Ten a year are needed of this deck half, on which men walk round the foot of a jib column at the rear of a rail cart. From its front corner on the cart's middle line, in mm back and out, the end walls' outer faces are at 0 and 2,120 back and the side wall's at 1,850 out, with two walls beneath at 322 and 1,178 out; a column seat, 1,110 across with a 1,080 spigot, centres at (1,470, 750) and is carried by those walls, a flush cover of 610 x 780 x 12 with 40 corners centres at (340, 750), and six cables of up to 24 pass at 90 out, every 70 from 1,020 back, under a clamp with M10 bolts at 960 and 1,430. A man counts as 1.5 kN. The other deck half joins at the middle line and has no wall beneath it short of its own side; a cabinet's stand has two feet on it, 45 past that line at 685 and 1,715 back, with up to 0.8 kN on each.

The column's load goes into the walls, so this plate has to carry only people and a share of the cabinet, and close the frame. It is 12 mm S355, the thickness of the cover, which therefore lies flush when it is held from below. The worst place is the middle line, 322 past the inner wall: a strip 300 wide, without help from the other half, sees 0.483 kN m under a man there and 0.294 from the cabinet's foot 45 farther on, together 0.78 kN m, or 108 MPa of the steel's 355.

The plate is 2,120 x 1,875 and overhangs the side wall by 25. The column's opening is 1,083, for 1.5 of room round the spigot, and leaves 108 of plate behind it. The cover's opening is 614 x 784, so the cover drops in with 2 all round.

Six holes of 36 keep the steel at least 6 away from each cable, and the clamp's rubber does the gripping. The clamp's two bolts screw into the plate itself. The outer edges and the cover's opening are broken by 0.5 for hands and paint; the middle seam stays square for its weld.

The model, in CadQuery:

```python
"""Near deck. x runs back from the cart's front face, so the brief's corner is at x = 3780, y = 0; out is -y, and z = 0 is the underside."""

import cadquery as cq

LENGTH, WIDTH = 5900, 3750
HALF = WIDTH / 2
SIDES = (-1, 1)
PLATE = 12
BULKHEAD_X = 3780
EDGE_BREAK = 0.5  # ground on the plates whose edges a hand meets
ROOT_GAP, SHOULDER = 1.5, 15  # a boss or seat lies on its plate by a milled shoulder, and its spigot has this gap all round
COVER, COVER_AT, COVER_PLAY = (610, 780, 40), (4120, 750), 2  # flush in the deck over each travel drive: length, width and corner
COLUMN_X, COLUMN_Y = 5250, -750
SEAT_D = 1110
SEAT_SPIGOT_D = SEAT_D - 2 * SHOULDER
BOX_X = 4590
GLAND_X = [210 + 70 * k for k in range(6)]
TRANSIT_Y = -90
TRANSIT_WAY = 36
TRANSIT_X = BOX_X + sum(GLAND_X) / len(GLAND_X)
TRANSIT_BOLTS = [(s * 235, 0) for s in SIDES]


def shifted(points, x, y):
    return [(x + u, y + v) for u, v in points]


def cover_opening(s):
    length, width, r = COVER
    return (
        cq.Workplane("XY")
        .moveTo(COVER_AT[0], s * COVER_AT[1])
        .rect(length + 2 * COVER_PLAY, width + 2 * COVER_PLAY)
        .extrude(PLATE)
        .edges("|Z")
        .fillet(r + COVER_PLAY)
    )


# the edges of the outline and window are broken on both faces; the side at y = 0 is welded, and stays square
deck = (
    cq.Workplane("XY")
    .moveTo(BULKHEAD_X, -HALF)
    .rect(LENGTH - BULKHEAD_X, HALF, centered=False)
    .extrude(PLATE)
    .cut(cover_opening(-1))
    .faces("|Z")
    .edges("not >Y")
    .chamfer(EDGE_BREAK)
)

result = (
    deck
    .pushPoints([(COLUMN_X, COLUMN_Y)])
    .circle(SEAT_SPIGOT_D / 2 + ROOT_GAP)
    .cutBlind(PLATE)
    .pushPoints([(BOX_X + x, TRANSIT_Y) for x in GLAND_X])
    .circle(TRANSIT_WAY / 2)
    .cutBlind(PLATE)
    .pushPoints(shifted(TRANSIT_BOLTS, TRANSIT_X, TRANSIT_Y))
    .circle(10 / 2)
    .cutBlind(PLATE)
)
```
